Spindle shaft for a vacuum pump, 54,000 rpm, 200 a year. Heights are from the lower bearing's underside.

- Bearings: 10 bore, at 0 to 8 and 84 to 92, each with a 1 mm shim on top.
- Ring magnet: 12 bore, 20 outside, at 19 to 37, slid on from below and bonded. A sleeve bonded round it has a 12 bore at 16 to 19 and a 20.04 bore up to 42, which the shaft must fill above the magnet.
- Rotor: 0.78 kg, aluminium, 9.5 bore, at 93 to 125. It goes on at 120 °C at most and must stay centred at speed.
- M8×1 nuts, 8 high, clamp the lower race from below (6 N m) and the rotor from above (12 N m). Only the shaft's ends can be reached to hold it.
- A fixed bore of 21.4 surrounds it from 54 to 82. A cover lies at −9.

It runs in rough vacuum, with the top end in high vacuum.

The seats must be hard and true to microns, so I turn the shaft from 17-4PH, age it, which moves it little, and grind it. It is 142 mm long.

The bearing journals are 10.002 mm. The rotor seat is 9.515 mm, 0.015 tight; the rotor's bore opens 0.022 mm at 120 °C, so it slides on. The seat is ground to suit each rotor.

A 20 mm collar, 5 mm long, stops the magnet and fills the sleeve's upper end. Above it the shaft is 14 mm thick for stiffness, and its shoulder locates the upper bearing.

Each end has a 4 mm hexagon socket, 4.5 mm deep, so a key holds the shaft while the far nut is turned. The 60° mouths serve as grinding centres. Thread reliefs are 6.6 mm across: 12 N m puts about 7.5 kN on the upper one, or 219 MPa, and twists the lower one at 213 MPa. Aged 17-4PH carries both easily. The sockets' pilot holes end at least 1.5 mm short of the reliefs.

The model, in CadQuery:

```python
"""Shaft, standing on its lower end: z = 0 is the brief's -8. The height constants count from 16 below the brief's datum."""

import math

import cadquery as cq

SLIP = 0.025
EDGE = 0.4  # chamfer
BEARING_W = 8
LOWER_BEARING_Z, UPPER_BEARING_Z = 16, 100
SHIM_T = 1
SHAFT_Z, SHAFT_TOP, SHAFT_D, JOURNAL_D = 8, 150, 14, 10.002  # journals at the top of js4
HUB_SEAT_D = 9.515
NUT_D = 8
RELIEF_D = 6.6
RELIEF_W = 2
THREAD_LEAD, CENTRE_HOLE_D = 0.7, 5.4
KEY_AF, KEY_DEPTH, KEY_PILOT, KEY_PILOT_DEPTH = 4, 4.5, 4.1, 6  # a key in one end holds the shaft for the nut at the other
CORE_Z = 35
CORE_H = 18
MAGNET_D = 20
MAGNET_BORE = 12
COLLAR_H = 5
HUB_Z, HUB_TOP = UPPER_BEARING_Z + BEARING_W + SHIM_T, 141

SHAFT_STEPS = [(NUT_D, LOWER_BEARING_Z + 1.5 - RELIEF_W), (RELIEF_D, LOWER_BEARING_Z + 1.5), (JOURNAL_D, LOWER_BEARING_Z + BEARING_W + SHIM_T),
               (MAGNET_BORE - 2 * SLIP, CORE_Z + CORE_H), (MAGNET_D, CORE_Z + CORE_H + COLLAR_H), (SHAFT_D, UPPER_BEARING_Z),
               (JOURNAL_D, HUB_Z - 0.3), (HUB_SEAT_D, HUB_TOP - RELIEF_W), (RELIEF_D, HUB_TOP), (NUT_D, SHAFT_TOP)]
SHAFT_SPANS = [(d, low - SHAFT_Z, high - SHAFT_Z) for (_, low), (d, high) in zip([(0, SHAFT_Z), *SHAFT_STEPS], SHAFT_STEPS)]
CENTRE_HOLE = CENTRE_HOLE_D / 2 / math.tan(math.radians(30))


def hexagon(across_flats):
    """Corners of a hexagon, the first on +x."""
    r = across_flats / 2 / math.cos(math.radians(30))
    return [(r * math.cos(math.radians(a)), r * math.sin(math.radians(a))) for a in range(0, 360, 60)]


length, mouth = SHAFT_TOP - SHAFT_Z, CENTRE_HOLE_D / 2
steps = [(d / 2, z) for d, *ends in SHAFT_SPANS for z in ends]
shaft = (
    cq.Workplane("XZ")
    .polyline([(0, CENTRE_HOLE), (mouth, 0), *steps, (mouth, length), (0, length - CENTRE_HOLE)])
    .close()
    .revolve(360, (0, 0), (0, 1))
)
for d, lead in ((NUT_D, THREAD_LEAD), (HUB_SEAT_D, EDGE)):
    rims = shaft.edges("%CIRCLE").filter(lambda e: 2 * e.radius() > d - 0.01).sort(lambda e: e.Center().z).vals()
    shaft = shaft.newObject([rims[0], rims[-1]]).chamfer(lead)
for end, inward in ((0, 1), (length, -1)):
    socket = cq.Workplane("XY", origin=(0, 0, end))
    shaft = shaft.cut(socket.circle(KEY_PILOT / 2).extrude(inward * KEY_PILOT_DEPTH))
    shaft = shaft.cut(socket.polyline(hexagon(KEY_AF)).close().extrude(inward * KEY_DEPTH))

result = shaft
```
